Five bores on a robot's arm, four of them with greased bearings and the fifth with more room, are open at their outer end, and this part closes each against dust and splashes. From the outer face of the pivot's eye, which is 71 mm across or a little more, the bore is 46.96 mm, a bearing lies 4 mm inside, and the head of the pivot's pin, 33 mm across, comes to within 0.5 mm of the face. A fitter must be able to take it off with a screwdriver to repack the grease and fit it again; 1,500 a year are needed for 300 robots.

Screws would need tapped holes in every eye, and the cap must come off again, so it is a press-in lid.

A skirt of 47.04 mm gives 0.08 mm of interference in the bore. At 1.8 mm thick it is springy enough to be pressed in by hand tools. It reaches 4 mm in, just to the bearing. The lid is 2 mm thick and 71 mm across, so it seats on the eye's face and can't be driven in too far. Inside the skirt its floor is thinned to 1.5 mm, which leaves 1 mm above the pin's head.

The lid's inner edge has a 0.8 mm chamfer: a screwdriver finds its way under there.

Aluminium 6061-T6 turns quickly from bar and doesn't rust. At 1,500 a year, turning needs no tool of its own, as a pressed cap would.

CAD program (build123d, mm):

```python
"""Pivot cap. z = 0 is the lid's outer face, and the skirt points to +z; the eye's face lies at z = 2."""

from collections import namedtuple
from build123d import *

LEAD = 0.8  # chamfer on the lid's inner edge
PRESS = 0.04
Pivot = namedtuple("Pivot", "bore outside width cup collar spacer groove seal clip_bore ring")
LINK_PIVOT = Pivot(25, 47, 15, 11.5, 37, 5, 49.5, 4, 41.5, 30)
CAP_HEIGHT, CAP_LID, CAP_SKIRT = 5, 2, 1.8
CAP_FLOOR = 1.5  # the lid's thickness inside the skirt
CAP_RIM = 71  # an outer cap's lid covers its eye, and is levered off for fresh grease


def lathe_piece(outside, bore):
    with BuildPart() as piece:
        with BuildSketch(Plane.XZ) as section:
            Polygon(*[corner[:2] for corner in (*outside, *bore[::-1])], align=None)
            for r, z, radius in (corner for corner in outside if len(corner) > 2):
                fillet(section.vertices().sort_by_distance((r, z, 0))[0], radius)
        revolve(axis=Axis.Z)
    return piece.part


def cap_profile(pivot, rim=None):
    """With a rim, the lid lies on the eye's face, and the skirt reaches as far in as a seal does."""
    r, top = (pivot.outside + PRESS) / 2, CAP_LID + pivot.seal if rim else CAP_HEIGHT
    lid = [(rim / 2, 0), (rim / 2, CAP_LID - LEAD), (rim / 2 - LEAD, CAP_LID), (r, CAP_LID)] if rim else [(r, 0)]
    return [(0, 0), *lid, (r, top - 0.5), (r - 0.5, top)], [(0, CAP_FLOOR), (r - CAP_SKIRT, CAP_FLOOR), (r - CAP_SKIRT, top)]


result = lathe_piece(*cap_profile(LINK_PIVOT, CAP_RIM))
```
